We need the large wheel of a 4:1 pair in a hand winch, 50,000 a year. It turns the drum with 119 N m.

Its mate has 10 teeth, module 3, 20°, shift +0.3, a 36.8 mm tip diameter and case-hardened flanks, at 76.5 mm centres. Lay the wheel on the drum's flange and measure from there:

- The frame's side is at 10.3 mm.
- The flange has four 6.2 mm rivet holes at 40 mm radius, and four 12 mm holes midway between them. The rivet heads are 3.6 mm high.
- A weld bead stands round the hub, up to 24.1 mm across.
- The head of an M6 socket screw, 10 mm across, sits on the flange. Its centre moves between 15.0 and 16.3 mm from the axis, 39° from the nearest rivet.

The drum has about 1 mm of end float. Sand and salt water reach the greased teeth.

The ratio gives 40 teeth. At 61.2 mm working radius they carry 1.9 kN. On a 4.76 mm face, with a form factor of about 0.4, that is 340 MPa at the root, so the wheel is C45, quenched and tempered to 42 HRC.

At this volume it is blanked complete with teeth and holes, then hardened and powder coated. Blanked teeth want generous play: 0.5 mm of backlash is taken off their thickness. The shift is +0.2 and the tip diameter 127 mm, which leaves 0.85 mm to the pinion's roots.

Welding would soften it, so four 6 mm rivets centre and drive it. Each takes 0.74 kN from the torque and 0.53 kN from the push on the teeth; where the two line up, that is 45 MPa in shear. With their heads it stands 8.4 mm high, inside the 10.3 mm.

The 25 mm bore clears the weld. It opens into a keyhole 11 mm wide for the screw's head, with 3 mm radii where the two meet, so that the blanking punch has no sharp notches to crack from.

The part in CadQuery (millimetres):

```python
"""Drum gear. Its rivets centre and drive it; the keyhole takes the anchor bolt's head."""

from math import acos, cos, degrees, pi, radians, sin, tan
import cadquery as cq

INCH = 25.4


def polar(r, angle):
    return (r * cos(radians(angle)), r * sin(radians(angle)))


MODULE = 3
PRESSURE_ANGLE = 20
PINION_TEETH, GEAR_TEETH = 10, 40
GEAR_SHIFT = 0.2
BACKLASH = 0.5
RATIO = GEAR_TEETH / PINION_TEETH
GEAR_D = 127
GEAR_T = 4.76
PINION_PHASE = 32.6
MESH_ANGLE = 38
HUB_D = 3 / 4 * INCH
GEAR_BORE = 25
KEYHOLE_W = 11
KEYHOLE_R = 3
RIVETS, RIVET_D, RIVET_R, RIVET_PHASE = 4, 6, 40, 156
WINDOW_D, WINDOW_R = 12, 40
STRAP_T = 0.75
ANCHOR_ANGLE = -75
ANCHOR_SLIDE = 1.3
ANCHOR_TUBE_D = 3 / 8 * INCH
ANCHOR_R = (HUB_D + ANCHOR_TUBE_D) / 2 + STRAP_T
ANCHOR_OUT = ANCHOR_R + ANCHOR_SLIDE


def teeth(count, tip_d, shift, backlash=0):
    """An involute wheel with round roots and a tooth on +x."""
    pitch_r, alpha = MODULE * count / 2, radians(PRESSURE_ANGLE)
    base_r, tip_r, root_r = pitch_r * cos(alpha), tip_d / 2, pitch_r - MODULE * (1.25 - shift)
    thick, foot_r = MODULE * (pi / 2 + 2 * shift * tan(alpha)) - backlash, max(base_r, root_r + 0.4 * MODULE)
    flank = []
    for k in range(5):
        r = foot_r + (tip_r - foot_r) * k / 4
        roll = acos(min(base_r / r, 1))
        flank.append((r, degrees(thick / (2 * pitch_r) + tan(alpha) - alpha - tan(roll) + roll)))
    step = 360 / count
    wheel = cq.Workplane("XY")
    for a in [k * step for k in range(count)]:
        rise = [polar(r, a - half) for r, half in flank]
        fall = [polar(r, a + half) for r, half in reversed(flank)]
        wheel = (
            wheel.spline(rise)
            .lineTo(*fall[0])
            .spline(fall)
            .threePointArc(polar(root_r, a + step / 2), polar(foot_r, a + step - flank[0][1]))
        )
    return wheel.close()


GEAR_PHASE = MESH_ANGLE + 180 + 180 / GEAR_TEETH - (PINION_PHASE - MESH_ANGLE) / RATIO

# The keyhole is drawn along +x, then turned to the anchor
keyhole = (
    cq.Workplane("XY")
    .center(ANCHOR_OUT / 2, 0)
    .slot2D(ANCHOR_OUT + KEYHOLE_W, KEYHOLE_W)
    .extrude(GEAR_T)
)
bore = (
    cq.Workplane("XY")
    .circle(GEAR_BORE / 2)
    .extrude(GEAR_T)
    .union(keyhole)
    .edges("|Z")
    .edges("<X")
    .fillet(KEYHOLE_R)
    .rotate((0, 0, 0), (0, 0, 1), ANCHOR_ANGLE)
)

gear = (
    teeth(GEAR_TEETH, GEAR_D, GEAR_SHIFT, BACKLASH)
    .extrude(GEAR_T)
    .rotate((0, 0, 0), (0, 0, 1), GEAR_PHASE)
    .cut(bore)
)
gear = (
    gear.faces(">Z")
    .workplane(origin=(0, 0, GEAR_T))
    .polarArray(RIVET_R, RIVET_PHASE, 360, RIVETS)
    .hole(RIVET_D + 0.2)
)
gear = (
    gear.faces(">Z")
    .workplane(origin=(0, 0, GEAR_T))
    .polarArray(WINDOW_R, RIVET_PHASE + 180 / RIVETS, 360, RIVETS)
    .hole(WINDOW_D)
)

result = gear
```
